Oil has to get from a hose into the rod end of a grapple's cylinder. The barrel is steel, 95.25 mm outside, with a 9.5 mm oil hole through its wall. Take that hole, at the barrel's surface, as datum.

Design the connection that is welded over it. The hose adaptor is G 1/2, with a hexagon 27 mm across flats and a sealing washer 28.6 mm in diameter. Its thread goes in 11.5 mm. It must point along the barrel, and its hexagon must turn freely above the barrel.

Pressure is 25 MPa, flow 49 L/min. The frame's side wall stands 118 mm from the barrel's axis, and the hole faces half way toward it. Branches may brush past. One per grapple, 400 a year. The barrel is honed after this part is welded on.

A block with a right-angled oil way lets the hose lie along the barrel. It is milled from square S355 bar, which welds well to the barrel. A saddle of 47.6 mm radius fits the tube, so a fillet can run all round.

The port's axis is 22 mm above the barrel. The hexagon reaches 15.6 mm from that axis and so clears the barrel by 6 mm. The block is 34 mm wide and 39 mm high, which leaves 6.5 mm of wall round the thread. Taken as a thick tube of 10.5 mm inside and 17 mm outside radius, it is stressed most at the thread: 25 × (17² + 10.5²)/(17² − 10.5²) = 56 MPa, far below the yield point of S355.

The port's face stands 28 mm from the oil hole, and the thread is 15 mm deep, 3.5 mm more than the adaptor needs. Behind it a 10 mm way meets a 9.5 mm hole that continues the one in the barrel. The upper back edge is rounded to 12 mm, so branches slide off.

CAD program (build123d, mm):

```python
"""Rod port block."""

import math
from build123d import *

BARREL_D = 95.25
OIL_D = 9.5
PORT_D = 20.96
PORT_DRILL = 19
PORT_DEEP = 19
PORT_TAP_DEEP = 15
PORT_W, PORT_AXIS, PORT_H, PORT_R = 34, 22, 39, 12
ROD_PORT_L = 46
ROD_PORT_FACE = 28
OIL_WAY = 10


def rounded(corners):
    """A face through corners (x, y, radius)."""
    with BuildSketch() as face:
        Polygon(*[c[:2] for c in corners], align=None)
        for x, y, r in corners:
            if r:
                fillet(face.vertices().sort_by_distance((x, y, 0))[0], r)
    return face.sketch


def turned(profile):
    """A solid of revolution about z, from its half section (radius, z)."""
    with BuildPart() as body:
        with BuildSketch(Plane.XZ):
            Polygon(*profile, align=None)
        revolve(axis=Axis.Z)
    return body.part


def drilled(at, along, d, depth):
    """What a 118 degree drill takes out."""
    return Plane(at, z_dir=along) * turned([(0, 0), (d / 2, 0), (d / 2, depth), (0, depth + 0.3 * d)])


def bored(at, along, d, depth):
    """A hole with a flat floor, or the length of a thread."""
    return Plane(at, z_dir=along) * turned([(0, 0), (d / 2, 0), (d / 2, depth), (0, depth)])


def port_holes(face, height):
    """A G 1/2 port from x = face, and the way down to the cylinder at x = 0."""
    mouth = (face, 0, height)
    return [drilled(mouth, (-1, 0, 0), PORT_DRILL, PORT_DEEP), drilled(mouth, (-1, 0, 0), OIL_WAY, face + OIL_WAY / 2),
            bored(mouth, (-1, 0, 0), PORT_D, PORT_TAP_DEEP), drilled((0, 0, -PORT_AXIS), (0, 0, 1), OIL_D, height + PORT_AXIS)]


def port_outline(face, length, foot=0):
    """The side of a port block, with its rounded back."""
    return rounded([(face - length, foot, 0), (face, foot, 0), (face, PORT_H, 0), (face - length, PORT_H, PORT_R)])


ROD_PORT_SADDLE = BARREL_D / 2 - math.sqrt(BARREL_D**2 - PORT_W**2) / 2  # how far the block's edges reach down the barrel

outline, holes = port_outline(ROD_PORT_FACE, ROD_PORT_L, -ROD_PORT_SADDLE), port_holes(ROD_PORT_FACE, PORT_AXIS)
with BuildPart() as block:
    with BuildSketch(Plane.XZ):
        add(outline)
    extrude(amount=PORT_W / 2, both=True)
    with Locations((0, 0, -BARREL_D / 2)):  # saddle
        Cylinder(BARREL_D / 2, 2 * ROD_PORT_L, rotation=(0, 90, 0), mode=Mode.SUBTRACT)
    add(holes, mode=Mode.SUBTRACT)

result = block.part
```
